The lowest structure of a 60 kg indoor robot, 100 a year. From its centre (x sideways, y lengthways), with its underside 65 mm above the floor, it carries:
- four casters at (±160, ±190), M5 on 45 × 74 mm, up to 165 N each; their forks turn through it within a 59 mm circle;
- four M6 pillars at (±135, ±105);
- four guide rods with 10 mm ends, located closely at (±166, ±66);
- a surrounding shell, by 4.2 mm screws from below at (±214, ±207) and (±272, ±126);
- ten cased units and a sensor bracket, on M4 screws; the sensor's cable comes up through a 16 mm grommet hole at (0, -155).

On each side a drive that sinks 10 mm must leave sideways: 78 mm motor from x = 54, 80 mm gearhead from 114 (both centred 115 mm up), carrier 84 mm wide from 179 to 191, 200 mm wheel from 210 to 250. A screwdriver must pass upward at (±107, ±258). The shell's inside is 318 mm from the centre at its nearest.

One flat sheet can hold every position here, so I laser-cut it from 4 mm mild steel and powder-coat it. Steel that thick takes the M4 and M5 threads directly, with five turns for M5, so the casters and units need no nuts underneath. Its weight, nearly 7 kg, lies where it steadies the robot.

With its wheel swivelled outward, a caster's 165 N acts about 107 mm from the nearest pillar. Counting only 100 mm of plate width, that is 165 × 107 / (100 × 4² / 6) = 66 MPa, well under the steel's 235.

The disc is 624 mm across, which leaves 6 mm to the shell. Each drive's bay has three steps, 44, 92 and 206 mm wide, and opens at the rim; only the motor's round underside enters the narrowest. The rod holes are reamed to 10 mm, because they set how freely the drives slide. The forks turn in 72 mm holes, and four 60 × 40 mm windows let the screwdriver through.

The part in build123d (millimetres):

```python
"""Base plate. Its underside is at z = 0, which lies 65 mm above the floor."""

from math import sqrt
from build123d import *

BELL_WALL = 2.8
CLEAR = {3: 3.4, 4: 4.5, 5: 5.5, 6: 6.6}  # clearance holes by screw size
SIDES = (1, -1)
REAR = Rot(0, 0, 180)
BOTH = (Location(), REAR)
BELL = ((328, 62), (256, 505), (126, 895))
BELL_SINK = 7  # the shell's front and rear halves are each round about an axis this far past the centre
WAIST_Z = 900


def bell_radius(z, depth=0):
    arc = Edge.make_three_point_arc(*BELL)
    return arc.arc_center.X + sqrt((arc.radius - depth) ** 2 - (z - arc.arc_center.Y) ** 2)


BASE_Z, BASE_T, BASE_R = 65, 4, 312
BASE_TOP = BASE_Z + BASE_T
DECK_T = 3
LOWER_Z = 216
LOWER_TOP = LOWER_Z + DECK_T
PILLAR_X = 135
PILLAR_Y = 105
BLOCK = 20
BLOCK_HOLE = 21
UNITS = {"Wheel driver": ((96, 60, 28), [(62, -105), (-62, -105)]), "Converter 12 V": ((96, 60, 28), [(-62, 100)]), "Converter 5 V": ((96, 60, 28), [(62, 100)]),
         "Contactor": ((50, 45, 57), [(-45, 158), (45, 158)]), "Charge diode": ((50, 40, 20), [(55, 205)]), "Braking chopper": ((50, 40, 30), [(-55, 205)]),
         "Sonar hub": ((80, 36, 20), [(0, -250), (0, 250)])}
UNIT_EAR = 6
CASTER_X = 160
CASTER_Y = 190
CASTER_PITCH = (45, 74)
CASTER_WAY = 72
TRACK_Y = -155
TRACK_HOLES = (75, 15)
LEAD_D = 16  # grommet holes for one cable
WHEEL_R = 100
GEARHEAD_X = 179
BAY = [(51, 44, 4), (111, 92, 4), (200, 2 * WHEEL_R + 6, 15)]  # where it begins, its width and its corners: under motor, gearhead and wheel
GUIDE_Y = 66
GUIDE_SPIGOT = 10
GUIDE_BLOCK_T = 26
GUIDE_X = GEARHEAD_X - GUIDE_BLOCK_T / 2
WAIST_T = 3


def grid(x, y, at=(0, 0)):
    """The four corners of a rectangle x by y."""
    return [(at[0] + i * x / 2, at[1] + j * y / 2) for i in SIDES for j in SIDES]


def punch(spots, d):
    """Round holes in the sketch being drawn."""
    with Locations(*spots):
        Circle(d / 2, mode=Mode.SUBTRACT)


def windows(spots, w, h, r=8):
    with Locations(*spots):
        RectangleRounded(w, h, r, mode=Mode.SUBTRACT)


def flat(places):
    return [(at.position.X, at.position.Y) for at in places]


def block_places(z, angles):
    reach = sqrt(bell_radius(z, BELL_WALL) ** 2 - (BLOCK / 2) ** 2) - 0.05
    return [half * Pos(0, BELL_SINK, z) * Rot(0, 0, s * a - 90) * Pos(reach, 0) for half in BOTH for a in angles for s in SIDES]


BAND_BLOCK_Z, SKIRT_BLOCK_Z, WAIST_BLOCK_Z = BASE_TOP + BLOCK / 2, LOWER_TOP + BLOCK / 2, WAIST_Z - WAIST_T - BLOCK / 2
BAND_BLOCKS, SKIRT_BLOCKS, WAIST_BLOCKS = block_places(BAND_BLOCK_Z, (45, 64)), block_places(SKIRT_BLOCK_Z, (22, 75)), block_places(WAIST_BLOCK_Z, (64,))
BAND_HOLES, SKIRT_HOLES, WAIST_HOLES = [flat(at * Pos(-BLOCK_HOLE, 0) for at in blocks) for blocks in (BAND_BLOCKS, SKIRT_BLOCKS, WAIST_BLOCKS)]
PILLARS = grid(2 * PILLAR_X, 2 * PILLAR_Y)
GUIDES = [(s * GUIDE_X, j * s * GUIDE_Y) for s in SIDES for j in SIDES]
CASTERS = grid(2 * CASTER_X, 2 * CASTER_Y)
CASTER_HOLES = [hole for at in CASTERS for hole in grid(*CASTER_PITCH, at)]
UNIT_HOLES = [(x + s * (size[0] / 2 + UNIT_EAR), y) for size, places in UNITS.values() for x, y in places for s in SIDES]
TRACK_SCREWS = grid(2 * TRACK_HOLES[0], 2 * TRACK_HOLES[1], (0, TRACK_Y))

with BuildPart() as plate:
    with BuildSketch() as outline:
        Circle(BASE_R)
        for start, width, corner in BAY:
            windows([(s * (start + BASE_R / 2), 0) for s in SIDES], BASE_R, width, corner)
        fillet(outline.vertices().group_by(Axis.X)[0] + outline.vertices().group_by(Axis.X)[-1], 6)
        windows(grid(200, 504), 60, 40)  # for the screwdriver
        punch(PILLARS, CLEAR[6])
        punch(GUIDES, GUIDE_SPIGOT)
        punch(BAND_HOLES, CLEAR[4])
        punch([(0, TRACK_Y)], LEAD_D)
        punch(CASTERS, CASTER_WAY)
        punch(CASTER_HOLES, 5)
        punch(UNIT_HOLES + TRACK_SCREWS, 4)
    extrude(amount=BASE_T)

result = plate.part
```
